We need the member that runs across a mobile robot's welded steel frame, lying on a 4 mm floor plate. There are two in each robot, so twenty a year.

Take the robot's centreline as datum. At each end a 25 mm square post stands on the member, centred 241 mm out, and must be carried to its outer edge at 253.5. The body's sides, of 1.5 mm sheet, lie against the frame there, so the member may not reach past that edge. Lengthwise rails 25 mm high butt against its sides at 130 mm either side. On the front one, two more 25 mm posts stand 60 mm either side and hold up a robot arm. When the arm stretches sideways, one of them pushes down with 720 N while the other pulls up as much. When it stretches back over the robot, both push down with 580 N.

Everything is joined into one frame and coated afterwards. The air is humid.

Twenty short members a year, all joined to steel, call for stock square tube in S235, sawn square and welded. No other work is needed.

I choose 25 x 25 mm with a 2 mm wall. The posts then stand on it flush on both sides, and its top is level with the rails. The length is 507 mm, so that both end posts are carried over their full width.

For strength I ignore the floor's help and treat it as a beam held at its ends. The opposed pair of 720 N makes only 33 N m under a post. Worse is 580 N down on both: 580 x 0.1935 = 112 N m. With its rounded corners the section's modulus is about 1,250 mm³, so the stress is 90 MPa, well under the 235 at which S235 yields. Two millimetres is also comfortable to weld against a 4 mm floor.

The part in FreeCAD (millimetres):

```python
"""Cross tube. One end is at z = 0, and the robot's centreline crosses it at z = 253.5."""

import FreeCAD as App
import Part
from FreeCAD import Vector

BODY_W = 510
SKIRT_T = 1.5
INNER_X = BODY_W / 2 - SKIRT_T
TUBE = 25
TUBE_WALL = 2
CROSS_TUBE_L = 2 * INNER_X


def slab(w, length, z0, z1, r):
    """A block w x length from z0 to z1, its upright edges rounded by r."""
    block = Part.makeBox(w, length, z1 - z0, Vector(-w / 2, -length / 2, z0))
    upright = [e for e in block.Edges if e.BoundBox.ZLength > (z1 - z0) / 2]
    return block.makeFillet(r, upright)


def make_tube(length, size=TUBE):
    """Square steel tube along z."""
    outer = slab(size, size, 0, length, r=TUBE_WALL + 0.5)
    inner = slab(size - 2 * TUBE_WALL, size - 2 * TUBE_WALL, 0, length, r=0.5)
    return outer.cut(inner)


result = make_tube(CROSS_TUBE_L)
Part.show(result)
```
